- A mock shock absorber for the front of a toy robot's left shin, seen through a guard with two openings. Nothing moves.
- Datum: the ridge down the shin's front, level with the lower opening's foot; u outwards, v up.
- The shin's front falls back 0.06 mm per mm on both sides of the ridge.
- Lower opening, corners (u, v): (-6.5, 0), (17.5, 0), (17, 23.5), (12.5, 46.5), (-4.5, 46.5), (-7, 23.5).
- Upper opening: (-6, 67.8), (11.5, 67.8), (13, 81.5), (11.5, 98), (-14.5, 98), (-13.5, 81.5), (-12, 74.5).
- The guard's bar between them has a half-round notch, 10.6 mm across, on the line from (-1.5, 97.5) to (6, 0.5), centred 3.5 mm before the ridge.
- Must not be pulled off by small fingers.
- Needed: 100,000 a year.

Both openings are filled by one piece, which saves a mould and a step. A bed 3.5 mm high runs under the guard's bar and fills each opening with a gap of about 0.2 mm. The piston's rod passes close under the bar between the openings, so the guard helps to keep the piece down.

The piston lies on the bed as a half-round, so everything leaves the mould forwards without slides. Its head is 8 to 10.5 mm in radius and shows in the upper opening. The rod narrows to 4.9 mm and passes the 10.6 mm notch with 0.4 mm to spare. Three beads on it look like spring coils, and a cross arm of 10.5 mm radius spans the lower opening.

It is ABS and hollow from behind, because solid half-rounds would sink at the surface. The bed's walls are 1.6 mm, but the crowns of head, rod and arm are 3.2 mm thick, and 5.3 mm at the spring coils, so they can still sink. Before the mould is made, the hollow under them must be made 1.6 mm deeper forwards and stay open to the bed's hollow behind, which leaves 1.6 mm at the crowns. The coils would still be 3.7 mm thick and could sink, so they must also be narrowed from 2.6 to 1.6 mm, like the ribs on the head. The back follows the shin's two slopes and is cemented there.

The part in build123d (millimetres):

```python
"""Shin piston, drawn in its place on the robot: the brief's datum lies at x = 40, y = -37, z = 56.5. x runs outwards (u), z up (v) and -y forwards."""

import math
from functools import cache
from itertools import combinations
from typing import NamedTuple
from build123d import *

DRAFT = 1.5
SHARP = 40  # facets that turn by more than this meet in a rounded corner inside


def tan(degrees):
    return math.tan(math.radians(degrees))


def box(u0, u1, v0, v1):
    return [(u0, v0), (u1, v0), (u1, v1), (u0, v1)]


SHIN_X, SHIN_FRONT = 40, -37
SHIN = [(SHIN_FRONT, 51), (SHIN_FRONT, 156), (-24, 157), (18, 148), (27, 136), (37, 70), (37, 48)]
SHIN_ROWS = [(52, 41, 30.5, 35), (73, 41, 30.5, 35), (96, 39, 30.5, 31.5), (132, 31, 30, 26), (147, 25.5, 27, 17), (155, 22, 24.5, -14)]  # z, outer depth, inner depth, y of the back
SHIN_CROWNS = [[point for row in SHIN_ROWS for z, deep, back in [(row[0], row[side], row[3])] for front in [SHIN_FRONT + 0.06 * (deep - 8)]
                for point in ((front, z, deep - 8), (front + 10, z, deep), (back - 6, z, deep), (back, z, deep - 5))] for side in (1, 2)]
FRAME_WINDOWS = [[(25.5, 154.5), (51.5, 154.5), (53, 138), (51.5, 124.3), (34, 124.3), (28, 131), (26.5, 138)],
                 [(35.5, 103), (52.5, 103), (57, 80), (57.5, 56.5), (33.5, 56.5), (33, 80)]]
PISTON_TOP, PISTON_FOOT, PISTON_BED, PISTON_ARM = (38.5, 154), (46, 57), 3.5, (33.7, 56.7, 68.5, 10.5)  # arm: from x, to x, z and radius
PISTON_RIBS, PISTON_COILS = (11.5, 17, 22.5), (53, 57.5, 62)  # from its top


class View(NamedTuple):
    """A drawing plane: u runs across it, v up it, and w out of it, the way the mould opens."""
    u: tuple
    v: tuple
    w: tuple
    origin: tuple = (0, 0, 0)

    def at(self, u, v, w=0.0):
        return Vector(self.origin) + Vector(self.u) * u + Vector(self.v) * v + Vector(self.w) * w

    def raised(self, w):
        return self._replace(origin=tuple(self.at(0, 0, w)))

    def opposite(self):
        return self._replace(w=tuple(-Vector(self.w)))

    def sloped(self, u, v, w, per_u, per_v):
        """The same view drawn on a slanted face through (u, v, w); the pull stays as it is."""
        pull = Vector(self.w)
        return View(tuple(Vector(self.u) + pull * per_u), tuple(Vector(self.v) + pull * per_v), self.w, tuple(self.at(0, 0, w - per_u * u - per_v * v)))

    def seat(self, u, v, w):
        """Where a screw or lamp stands whose own z points along w."""
        return Location(Plane(self.at(u, v, w), x_dir=self.u, z_dir=self.w))


FRONT = View((1, 0, 0), (0, 0, 1), (0, -1, 0))
LEFT = View((0, 1, 0), (0, 0, 1), (1, 0, 0))


def sides(outline):
    """Each side's outward normal and distance from the origin."""
    edges = list(zip(outline, [*outline[1:], outline[0]]))
    way = math.copysign(1, sum(a[0] * b[1] - b[0] * a[1] for a, b in edges))
    normals = [(way * (b[1] - a[1]) / math.dist(a, b), way * (a[0] - b[0]) / math.dist(a, b)) for a, b in edges]
    return [(*n, n[0] * a[0] + n[1] * a[1]) for n, a in zip(normals, outline)]


def inset(outline, by):
    lines = sides(outline)
    return [(p[0] - by * (a[0] + b[0]) / (k := 1 + a[0] * b[0] + a[1] * b[1]), p[1] - by * (a[1] + b[1]) / k) for p, a, b in zip(outline, [lines[-1], *lines], lines)]


def sewn(view, polygons):
    return Solid(Shell([Face(Wire.make_polygon([view.at(*p) for p in polygon])) for polygon in polygons])).fix()


def pad(view, outline, w0, w1, draft=DRAFT, bevel=None):
    """An outline extruded from w0 to w1; it narrows on the way by the draft, or by a bevel."""
    low = [(*p, w0) for p in outline]
    high = [(*p, w1) for p in inset(outline, abs(w1 - w0) * tan(draft) if bevel is None else bevel)]
    return sewn(view, [low, high, *([low[k - 1], low[k], high[k], high[k - 1]] for k in range(len(low)))])


def turned(origin, along, toward, profile, arc=360):
    """A profile of (radius, place along the axis[, fillet]) revolved."""
    points = [origin + toward * p[0] + along * p[1] for p in profile]
    face = Face(Wire.make_polygon(points))
    for point, corner in zip(points, profile):
        if len(corner) > 2:
            face = face.fillet_2d(corner[2], [face.vertices().sort_by_distance(point)[0]])
    return Solid.revolve(face, arc, Axis(origin, along))


def lying(view, a, b, profile):
    """Half a revolve that lies on the parting, along the line from a toward b."""
    along = (view.at(*b) - view.at(*a)).normalized()
    return turned(view.at(*a), along, Vector(view.w).cross(along), profile, 180)


def rod(r, a0, a1, edge=0.0, wall=0.0):
    """The profile of a lying cylinder with rounded rims; its ends are slightly coned, for draft."""
    r, a0, a1, corner = r - wall, a0 + wall, a1 - wall, (edge - wall,) * (edge - wall > 0.2)
    return [(0, a0), (r, a0 + r * tan(2 * DRAFT), *corner), (r, a1 - r * tan(2 * DRAFT), *corner), (0, a1)]


def beads(view, a, b, places, r, thick):
    """Rounded ribs round a lying cylinder."""
    return [lying(view, a, b, [(r - 3, s - thick / 2 - 0.2), (r, s - thick / 2, 0.4 * thick), (r, s + thick / 2, 0.4 * thick), (r - 3, s + thick / 2 + 0.2)]) for s in places]


@cache
def hull_planes(points):
    found = {}
    for a, b, c in combinations(points, 3):
        p, q = [b[k] - a[k] for k in range(3)], [c[k] - a[k] for k in range(3)]
        n = [p[k - 2] * q[k - 1] - p[k - 1] * q[k - 2] for k in range(3)]
        if (size := math.hypot(*n)) > 1e-6:
            for way in (size, -size):
                x, y, z = (k / way for k in n)
                d = x * a[0] + y * a[1] + z * a[2]
                if all(x * s[0] + y * s[1] + z * s[2] < d + 1e-6 for s in points):
                    found.setdefault((round(x, 4), round(y, 4), round(z, 4)), (x, y, z, d))
    return list(found.values())


def corner_strip(edge, a, b, r):
    """What a radius takes off a straight edge between faces with the normals a and b; it runs on past the edge's ends."""
    out = (a + b) / (1 + a.dot(b))
    axis = edge @ 0 - (edge % 0) * 10 - out * r
    back = Wire.make_polygon([axis + a * r, axis + a * (r + 1), axis + out * (r + 1), axis + b * (r + 1), axis + b * r], close=False)
    arc = Edge.make_three_point_arc(axis + b * r, axis + out.normalized() * r, axis + a * r)
    return Solid.extrude(Face(Wire([*back.edges(), arc])), (edge % 0) * (edge.length + 20))


def rounded(room, view, r):
    """A convex faceted room with its sharp corners rounded, but for those on the parting."""
    walls = [face for face in room.faces() if face.normal_at().dot(Vector(view.w)) > -0.9]
    corners = [(edge, a.normal_at(), b.normal_at()) for a, b in combinations(walls, 2) for edge in set(a.edges()) & set(b.edges())]
    for edge, a, b in corners:
        if a.get_angle(b) > SHARP and edge.length > 6 * r:
            room -= corner_strip(edge, a, b, r)
    return room


def facets(view, outline, crown, wall=0.0, cove=0.0, draft=DRAFT):
    """A faceted body over a convex outline on the parting, through the crown's points (u, v, w), with draft all round.
    With a wall: the room inside it, whose corners are rounded by the cove."""
    lean, stand = math.sin(math.radians(draft)), math.cos(math.radians(draft))
    planes = [p for p in hull_planes(tuple((*p, 0) for p in outline) + tuple(crown)) if p[2] > lean + 0.01]
    planes += [(x * stand, y * stand, lean, d * stand) for x, y, d in sides(outline)]
    planes = [(*p[:3], p[3] - wall) for p in planes] + [(0, 0, -1, 0)]
    polygons = []
    for plane in planes:
        flat = Plane(Vector(plane[:3]) * plane[3], z_dir=plane[:3])
        polygon = [tuple(flat.origin + flat.x_dir * u + flat.y_dir * v) for u, v in box(-999, 999, -999, 999)]
        for other in (p for p in planes if p is not plane):
            over = [sum(n * k for n, k in zip(other, p)) - other[3] for p in polygon]
            kept = []
            for k, p in enumerate(polygon):
                if over[k - 1] * over[k] < 0:
                    kept.append(tuple(s + (t - s) * over[k - 1] / (over[k - 1] - over[k]) for s, t in zip(polygon[k - 1], p)))
                kept += [p] * (over[k] <= 0)
            polygon = [p for k, p in enumerate(kept) if math.dist(p, kept[k - 1]) > 1e-6]
        polygons += [polygon] * (len(polygon) > 2)
    return rounded(sewn(view, polygons), view, cove) if cove else sewn(view, polygons)


def fused(solids):
    with BuildPart() as whole:
        for solid in solids:
            add(solid)
    return whole.part


def cut(solids):
    add(solids, mode=Mode.SUBTRACT)


SHIN_VIEWS = LEFT.raised(SHIN_X), LEFT.raised(SHIN_X).opposite()
PISTON_VIEW = FRONT.raised(PISTON_BED - SHIN_FRONT)


@cache
def shin_front():
    """The shin's solid front, on which frame and piston lie."""
    return fused(facets(view, SHIN, crown) for view, crown in zip(SHIN_VIEWS, SHIN_CROWNS))


def piston_form(wall=0.0):
    bed, line, long = PISTON_VIEW, (PISTON_TOP, PISTON_FOOT), math.dist(PISTON_TOP, PISTON_FOOT)
    (upper, lower), (x0, x1, z, r) = FRAME_WINDOWS, PISTON_ARM
    plate = inset([*upper[:4], *lower[1:], lower[0], *upper[4:]], 0.2 + wall)
    return fused([pad(bed, plate, -PISTON_BED - 1, -wall), lying(bed.raised(-wall), (x0, z), (x1, z), rod(r, 0.5, x1 - x0 - 0.5, 1, wall)),
                  lying(bed.raised(-wall), *line, [(0, 1.2 + wall), (10.5 - wall, 1.8 + wall), (10.5 - wall, 5), (8.6 - wall, 7), (8 - wall, 25 - wall), (4.9 - wall, 28.5),
                                                   (4.9 - wall, 65), (7.8 - wall, 66 + wall), (7.8 - wall, long - 14), (0, long - 13)])])


@cache
def piston_skin():
    bed, line = PISTON_VIEW, (PISTON_TOP, PISTON_FOOT)
    with BuildPart() as skin:
        add(piston_form())
        add(beads(bed, *line, PISTON_COILS, 7, 2.6) + beads(bed, *line, PISTON_RIBS, 8.7, 1.6))
    return skin.part


@cache
def make_shin_piston():
    with BuildPart() as piston:
        add(piston_skin())
        cut(piston_form(1.6))
        cut(shin_front())
    return piston.part


result = make_shin_piston()
```
